Fitters lift the alternator of a generator set by crane during assembly. Later, two 8 mm rods that steady the silencer and a shelf need a fixed point at the same place. One part on top of the alternator should do both.

It stands on a steel barrel of 392 mm outside diameter. From the shaft line, the rods' common M8 bolt runs parallel to the shaft, 241 mm up and 30 mm to the exhaust side. One rod's eye lies in front of the lug and the other behind it. The front eye bears 37 mm behind the joint face at the barrel's front end, where the adaptor to the engine is bolted on.

The alternator weighs about 300 kg. With a factor of two for jerks the hook pulls 5.9 kN, up to 30° from vertical along the shaft. Hook or shackle measures up to 25 mm. 300 sets a year, one each.

Crane hook and rods never load the lug together, but both need a hole that stays free of the other. An upright plate across the shaft gives the M8 bolt two flat faces to clamp on.

It is laser cut from 12 mm S235, with the lower edge following the barrel's curve so that the weld has no gap to fill. Paint follows the welding.

A 30 mm hole takes the hook. The 9 mm bolt hole lies on the other side of the centre, with 35 mm of plate between them.

The slanted pull is the hard case, because it bends the plate about its thin side. Its sideways part is 5.9 x sin 30° = 2.95 kN, 44 mm above the barrel. On a foot 121 mm long that gives 2950 x 44 / (121 x 12² / 6) = 45 MPa. The top corners are rounded at 16 and 26 mm. Most of the alternator's mass lies behind the lug, so a second sling at the rear has to keep it level.

CAD program (build123d, mm):

```python
"""Lifting lug, drawn in the generator set's frame.

x runs back along the shaft, with the barrel's front joint face at x = 235; y points to the exhaust side and z up, with the shaft line at y = 0, z = 650.
"""

from math import acos, sin, tan
from build123d import *

AXIS_Z = 650  # height of the shaft line
AXIS = (0, AXIS_Z)
BARREL_D = 392
LUG_X, LUG_BOLT = (272, 284), (30, 891)
ADD = Mode.ADD
CUT = Mode.SUBTRACT
X, Y, Z = Vector(1, 0, 0), Vector(0, 1, 0), Vector(0, 0, 1)


def across(axis, at):
    return {"X": Plane.YZ.offset(at), "Y": Plane.XZ.offset(-at), "Z": Plane.XY.offset(at)}[axis]


def way_of(axis):
    return {"X": X, "Y": Y, "Z": Z}[axis]


def rounded_edges(points, radii, closed):
    """Straights and tangent arcs through the corners."""
    points, count, corners = [Vector(p) for p in points], len(points), []
    for k, (p, r) in enumerate(zip(points, radii)):
        if not r or not closed and k in (0, count - 1):
            corners.append((p, None, p))
            continue
        a, b = (points[k - 1] - p).normalized(), (points[(k + 1) % count] - p).normalized()
        half = acos(a.dot(b)) / 2
        corners.append((p + a * (r / tan(half)), p + (a + b).normalized() * (r / sin(half) - r), p + b * (r / tan(half))))
    edges = []
    for k, (start, middle, end) in enumerate(corners):
        if middle is not None:
            edges.append(Edge.make_three_point_arc(start, middle, end))
        if closed or k < count - 1:
            straight = corners[(k + 1) % count][0] - end
            assert straight.dot(points[(k + 1) % count] - points[k]) > -1e-4, f"no room for the bend after {points[k]}"
            if straight.length > 1e-6:
                edges.append(Edge.make_line(end, end + straight))
    return edges


def outline(*corners):
    """A face through corners (u, v) or (u, v, radius)."""
    face = Face(Wire(rounded_edges([c[:2] for c in corners], [c[2] if len(c) > 2 else 0 for c in corners], True)))
    return face if face.normal_at().Z > 0 else -face


def disc(d, at=(0, 0)):
    return Face(Wire.make_circle(d / 2, Plane.XY.shift_origin(at)))


def prism(axis, start, end, sections, mode=ADD, draft=0):
    """Extrudes sections along an axis; with draft they narrow towards the end."""
    sections = sections if isinstance(sections, list) else sections.faces()
    sketch = [across(axis, start) * s for s in sections]
    way = way_of(axis) * (1 if end > start else -1)
    extrude([s if s.normal_at().dot(way) > 0 else -s for s in sketch], abs(end - start), way, taper=draft, mode=mode)


def boss(axis, start, end, d, *centres, mode=ADD):
    prism(axis, start, end, [disc(d, c) for c in centres or [(0, 0)]], mode)


def holes(axis, start, end, d, *centres):
    boss(axis, start, end, d, *centres, mode=CUT)


CLEAR = {4: 4.5, 5: 5.5, 6: 6.6, 8: 9, 10: 11, 12: 13.5}

with BuildPart() as part:
    prism("X", *LUG_X, outline((-62, 820), (62, 820), (54, 908, 16), (-56, 908, 26)) - disc(BARREL_D, AXIS))
    holes("X", *LUG_X, 30, (-22, 874))
    holes("X", *LUG_X, CLEAR[8], LUG_BOLT)

result = part.part
```
